Each of a robot's two camera pods is an eight-sided tube, 96 across flats, with a zoom camera inside. The camera must slide in from the rear as a unit and stay aimed. Datum: tube's axis at the tilt axis; x rearward, y toward the tube's outer flat.

- Tube: outer flat's inner face at y=45, about 45 wide inside. M3 countersunk screws come through it at x=-19 and x=47.
- Camera: three boards, 38 square, on four pillars with M2.5 threads, 32 x 32. The pillars' front ends are at x=-32.5, and the boards lie behind. The lens, 30 across, points forward through the mount.
- On the inner flat a hub, 42 across, stands up to y=-29. The unit must pass it.
- Load: 135 g, shaken by paving.
- Sealed, up to about 55 °C.
- 400 a year.

The camera needs a face square to the tube's axis and a long foot on the tube's wall. One bend in a laser-cut blank gives both, and at 400 a year no press tool is called for.

The foot lies on the outer flat and runs back to x=57, so the two tube screws grip it 66 apart, which fixes the aim. They go into threads in the foot itself. For that it is 3 mm mild steel: M3 gets a full diameter of thread, and nobody has to hold a nut deep in the tube. Zinc plating protects it.

The upright has a 31 mm hole for the lens and four of 2.9 for the pillars' screws. It ends at y=-22, so it passes the hub with 7 to spare on the way in. At 41 wide the sled fits the flat, and is just wider than the boards behind it.

The model, in build123d:

```python
"""Camera sled."""

import math
from build123d import *

SIDES = (-1, 1)  # left, right
CLEAR = {2.5: 2.9, 3: 3.4, 4: 4.5, 5: 5.5, 6: 6.6, 8: 9}  # clearance holes
WALL = 3  # of the tube
POD_AF = 96
POD_SCREW_X = (-19, 47)
SLED_X, SLED_T, CAMERA_HOLES = -34, 3, 32
DOWN = (Align.CENTER, Align.CENTER, Align.MAX)


def sin(a):
    return math.sin(math.radians(a))


def tan(a):
    return math.tan(math.radians(a))


def facing(point, z, x=None):
    """A place whose z axis points this way."""
    return Location(Plane(point, x, z) if x else Plane(point, z_dir=z))


def grid(dx, dy, x=0, y=0):
    return [(x + i * dx / 2, y + j * dy / 2) for i in SIDES for j in SIDES]


POD_SCREWS = [facing((x, POD_AF / 2, 0), (0, 1, 0)) for x in POD_SCREW_X]


def shifted(corners, by, closed=True):
    """The corners of an outline whose edges are moved to their left."""
    points, out = [Vector(*c[:2]) for c in corners], []
    for k, p in enumerate(points):
        ways = [p - points[k - 1]] * (closed or k > 0) + [points[(k + 1) % len(points)] - p] * (closed or k < len(points) - 1)
        a, b = (Vector(-w.Y, w.X).normalized() for w in (ways[0], ways[-1]))
        out.append(p + (a + b) * (by / (1 + a.dot(b))))
    return [(p.X, p.Y) for p in out]


def outline(corners, inset=0):
    """A sketch through corners (u, v, and a radius if rounded), counter-clockwise, drawn in by inset."""
    points, turns = [Vector(p) for p in shifted(corners, inset)], []
    for k, p in enumerate(points):
        a, b = (points[k - 1] - p).normalized(), (points[(k + 1) % len(points)] - p).normalized()
        r = corners[k][2] - math.copysign(1, b.cross(a).Z) * inset if len(corners[k]) > 2 else 0
        half = a.get_angle(b) / 2
        turns.append((p + a * (r / tan(half)), p + (a + b).normalized() * (r / sin(half) - r), p + b * (r / tan(half))) if r > 0 else (p,))
    with BuildSketch() as sketch:
        with BuildLine():
            for last, turn in zip(turns[-1:] + turns, turns):
                if (last[-1] - turn[0]).length > 1e-4:
                    Line(last[-1], turn[0])
                if len(turn) > 1:
                    ThreePointArc(*turn)
        make_face()
    return sketch.sketch


def bent(middle, thick, inner=1):
    """The section of a bent sheet along its middle line; the inner radius is so many thicknesses."""
    left, right = shifted(middle, thick / 2, False), shifted(middle, -thick / 2, False)
    for k in range(1, len(middle) - 1):
        a, p, b = (Vector(c) for c in middle[k - 1:k + 2])
        to_left = (p - a).cross(b - p).Z > 0
        left[k], right[k] = (*left[k], thick * (inner + 1 - to_left)), (*right[k], thick * (inner + to_left))
    return outline(right + left[::-1])


def drill(d, places, depth=20, over=0):
    """Holes from each place down its z axis, in the part that is being built."""
    with Locations(*[at * Pos(0, 0, over) for at in places]):
        Cylinder(d / 2, depth + over, align=DOWN, mode=Mode.SUBTRACT)


y = POD_AF / 2 - WALL - SLED_T / 2
with BuildPart() as sled:
    extrude(bent([(SLED_X, -22), (SLED_X, y), (POD_SCREW_X[1] + 10, y)], SLED_T), 20.5, both=True)
    front = facing((SLED_X - SLED_T / 2, 0, 0), (-1, 0, 0), (0, 1, 0))
    drill(31, [front], SLED_T)
    drill(CLEAR[2.5], [front * Pos(*p) for p in grid(CAMERA_HOLES, CAMERA_HOLES)], SLED_T)
    drill(3, POD_SCREWS, 6)

result = sled.part
```
